This is the only source of power in a wind-up walking toy.
- It lies in a round drum, 14.36 mm across and 5.1 mm deep.
- The drum's wall has three raked notches, 0.9 mm deep, for the outer end.
- The inner end hooks into a core 4.4 mm across, through a slit 1 mm wide with its lips rounded to 0.45 mm. A 1.5 mm shaft fills the core's middle.
- One wind is 7.5 turns.
- The gears need at least 5 N mm at the end of the walk. Fully wound, keep it under 13 N mm.
- If a child winds on, the outer end must slip to the next notch before anything breaks.
- It runs with a trace of silicone grease, indoors. 50,000 are needed a year.

A torque that only doubles over 7.5 turns calls for a long strip that never fully relaxes. I use strip 0.1 × 4.8 mm, 635 mm long, which leaves 0.3 mm of side play in the drum. Its rate is 0.82 N mm a turn. Seven turns of preload give 5.7 N mm at the end of the walk, and 14.5 turns give 11.8 fully wound.

The stress is then 6 × 11.8 / (4.8 × 0.1²) = 1,475 MPa, so the strip is C85S+QT of at least 1,800 MPa, bought hardened and coiled from the inner end.

At the end of the walk it lies in about 20.5 coils. Wound solid on the core it makes 28, which is just the 7.5 turns asked for. The inner hook bends at 0.5 mm radius round the slit's lip. The outer lip turns through 105° with a 0.2 mm end, short enough to slip; that torque is to be tested.

The part in CadQuery (millimetres):

```python
"""Mainspring. A flat spiral, hooked in the core and lipped into a notch of the drum, as it lies at the end of the walk"""

from itertools import accumulate
from math import asin, cos, degrees, radians, sin
import cadquery as cq

CORE_D = 4.4
SLIT_W = 1
STRIP_T, STRIP_W, HOOK_R = 0.1, 4.8, 0.5
COIL_PITCHES = [0.7] + [0.22] * 19  # at the end of the walk, the first coil stands open and the others lie close
LIP_ANGLE, LIP_L = 105, 0.2  # the spring's outer end: overwound, it is drawn out of its notch at about 20 N mm and drops into the next
SHAFT_D = 1.5  # the shaft in the core's middle
COIL_R = (CORE_D + STRIP_T) / 2
TAB_OFFSET = (SLIT_W - STRIP_T) / 2  # the spring's inner end lies on one wall of the slit
HOOK_ANGLE = degrees(asin((TAB_OFFSET + HOOK_R) / (COIL_R - HOOK_R)))
SLIT_ANGLE = 180 + HOOK_ANGLE  # from the lip
TAB_START = SHAFT_D / 2
TAB_L = (COIL_R - HOOK_R) * cos(radians(HOOK_ANGLE)) - TAB_START
HALF_COILS = list(accumulate((pitch / 2 for pitch in COIL_PITCHES for _ in range(2)), initial=COIL_R))
SPRING_BENDS = [(HOOK_R, -90 - HOOK_ANGLE), *((radius, -180) for radius in HALF_COILS), (HOOK_R, LIP_ANGLE)]


def polar_move(point, length, angle):
    """The point at a length and an angle from another"""
    return point[0] + length * cos(radians(angle)), point[1] + length * sin(radians(angle))


# the strip's middle line, as points with their headings: both ends of each line, the middle and the end of each bend
start = polar_move(polar_move((0, 0), TAB_START, SLIT_ANGLE), TAB_OFFSET, SLIT_ANGLE - 90)
point, heading = polar_move(start, TAB_L, SLIT_ANGLE), SLIT_ANGLE
strip = [(start, heading), (point, heading)]
for radius, angle in SPRING_BENDS:
    for _ in range(2):
        chord = 2 * radius * sin(radians(abs(angle) / 4))
        point = polar_move(point, chord, heading + angle / 4)
        heading += angle / 2
        strip.append((point, heading))
strip.append((polar_move(point, LIP_L, heading), heading))

left = [polar_move(p, STRIP_T / 2, a + 90) for p, a in strip]
right = [polar_move(p, STRIP_T / 2, a - 90) for p, a in strip]

profile = cq.Workplane("XY").moveTo(*right[0])
for side in (left, right[::-1]):
    profile = profile.lineTo(*side[0]).lineTo(*side[1])
    for middle, end in zip(side[2:-1:2], side[3:-1:2]):
        profile = profile.threePointArc(middle, end)
    profile = profile.lineTo(*side[-1])

result = profile.close().extrude(STRIP_W / 2, both=True)
```
